Needed: 300 covers a year to close the air clamp at the back of a rotary indexer, round its turning spindle. Distances run forward from the housing's back face, behind which nothing may stand.

- Housing: 187 mm recess, floor at 9 mm, eight M5 threads on a 174 mm circle; then a 163 mm bore.
- Spindle: 75 mm across here, with a 75 x 90 x 8 mm lip seal.
- Piston: rests at 17 mm and slides 0.9 mm forward. It has a 106 mm bore, whose seal ring lies between 20.5 and 24.5 mm at rest.
- Two 8 mm pins on a 127 mm circle, at 15 and 195 degrees, keep the piston from turning.
- Spring plate: seated at 27.5 mm, six M4 screws on a 98 mm circle.
- Brake discs turn from 32.6 mm.
- Air at 6 bar between cover and piston; oil in front, coolant behind.

Air pressure sizes this part. Between the 163 mm bore and the 106 mm hub, 6 bar pushes with 12,040 mm² x 0.6 = 7.2 kN, or 0.9 kN on each of eight M5 screws. That is 63 MPa in the thread. The flange is 8.5 mm thick, which sinks the heads 5.5 mm and leaves 3 mm under them.

Grey iron, sand cast with stock all over, gives the stepped shape, and turning finishes the fits. A spigot in the 163 mm bore carries an O-ring of 3 mm cord. Its front face, at 17 mm, is the piston's stop.

From there a hub runs on to 27.5 mm. It guides the piston's inner seal over the whole stroke and carries the spring plate. The lip seal sits in the hub's end, and the M4 threads fit between its seat and the hub's outside, with about 2 mm of iron on each side. The 77 mm bore clears the spindle by 1 mm.

CAD program (build123d, mm):

```python
"""Rear cover."""

from math import cos, dist, radians, sin
from build123d import *

PITCH = {3: 0.5, 4: 0.7, 5: 0.8, 6: 1, 8: 1.25, 10: 1.5}
CORE = {3: 2.5, 4: 3.3, 5: 4.2, 6: 5, 8: 6.8, 10: 8.5}
CLEAR = {3: 3.4, 4: 4.5, 5: 5.5, 6: 6.6, 8: 9}
COUNTERBORE = {4: (8, 4.5), 5: (9.5, 5.5), 8: (14.5, 9)}
THREAD_DEPTH = {3: 7, 4: 10, 5: 11, 6: 12, 8: 19, 10: 21}
EDGE_BREAK = 0.4  # chamfer on the cut edges that a hand meets
REAR_SEAL_D = 90
SEAL_WIDTH = 8
HUB_D = 106
HUB_END = 27.5
PISTON_BACK = 17
GALLERY_D = 163
COVER_D, COVER_SEAT, RING_D, SET_BACK = 186, 9, 75, 0.5
PIN_D = 8
PIN_DEPTH = 9
GLAND_WIDTH, GLAND_DEPTH = 4, 2.45  # grooves for 3 mm cord
COVER_GLAND = 10.5
COVER_SPIGOT_D = GALLERY_D - 0.06


def polar(radius, angle, centre=(0, 0)):
    return centre[0] + radius * cos(radians(angle)), centre[1] + radius * sin(radians(angle))


def bolt_circle(d, count, start=0, centre=(0, 0)):
    return [polar(d / 2, start + 360 * i / count, centre) for i in range(count)]


COVER_SCREWS = bolt_circle(174, 8)
HUB_SCREWS = bolt_circle(98, 6)
PINS = bolt_circle(127, 2, 15)
FLIP = Rot(X=180)
DOWN = (Align.CENTER, Align.CENTER, Align.MAX)


def on(frame, points, level=0, facing=Rot()):
    return [frame * Pos(u, v, level) * facing for u, v in points]


def gland(d, start, way=1):
    """An O-ring groove in a section: way 1 on a rising outside, -1 on a falling bore."""
    root, end = d - 2 * way * GLAND_DEPTH, start + way * GLAND_WIDTH
    return [(d, start), (root, start), (root, end), (d, end)]


COVER = [(RING_D + 2, SET_BACK, 0.5), (COVER_D, SET_BACK, 0.5), (COVER_D, COVER_SEAT), (COVER_SPIGOT_D, COVER_SEAT),
         *gland(COVER_SPIGOT_D, COVER_GLAND), (COVER_SPIGOT_D, PISTON_BACK, 1), (HUB_D - 0.1, PISTON_BACK),
         (HUB_D - 0.1, HUB_END, 0.8), (REAR_SEAL_D, HUB_END, 0.5), (REAR_SEAL_D, HUB_END - SEAL_WIDTH), (RING_D + 2, HUB_END - SEAL_WIDTH)]


def chamfered(section):
    """The (radius, station) corners of a section, with its chamfers cut."""
    corners, points = [(p[0] / 2, p[1]) for p in section], []
    for i, here in enumerate(corners):
        if len(section[i]) == 2:
            points.append(here)
            continue
        for other in (corners[i - 1], corners[(i + 1) % len(corners)]):
            points.append(tuple(a + (b - a) * section[i][2] / dist(here, other) for a, b in zip(here, other)))
    return points


def outline(points):
    with BuildSketch() as sketch:
        with BuildLine():
            Polyline([p[:2] for p in points], close=True)
        make_face()
        for u, v, radius in (p for p in points if len(p) == 3):
            fillet(sketch.vertices().sort_by_distance((u, v, 0))[0], radius)
    return sketch.sketch


def turn(section, mode=Mode.ADD):
    revolve(Plane.XZ * outline(chamfered(section)), Axis.Z, mode=mode)


def top(points, level):
    return Locations(on(Pos(), points, level))


def underside(points, level):
    return Locations(on(Pos(), points, level, FLIP))


def drill(d, depth):
    Cylinder(d / 2, depth, align=DOWN, mode=Mode.SUBTRACT)


def drill_depth(size, depth=None):
    return (depth or THREAD_DEPTH[size]) + 2.5 * PITCH[size]


def tap(size, depth=None):
    drill(size, depth or THREAD_DEPTH[size])
    drill(CORE[size], drill_depth(size, depth))


def counterbore(size, depth):
    drill(CLEAR[size], depth)
    drill(*COUNTERBORE[size])


def break_mouth(d):
    Cone(d / 2, d / 2 + EDGE_BREAK, EDGE_BREAK, align=DOWN, mode=Mode.SUBTRACT)


def dowel_hole(d, depth):
    drill(d, depth)
    drill(d - 0.2, depth + 0.5)


with BuildPart() as cover:
    turn(COVER)
    with underside(COVER_SCREWS, SET_BACK):
        counterbore(5, COVER_SEAT)
        break_mouth(COUNTERBORE[5][0])
    with top(HUB_SCREWS, HUB_END):
        tap(4)
    with top(PINS, PISTON_BACK):
        dowel_hole(PIN_D, PIN_DEPTH)

result = cover.part
```
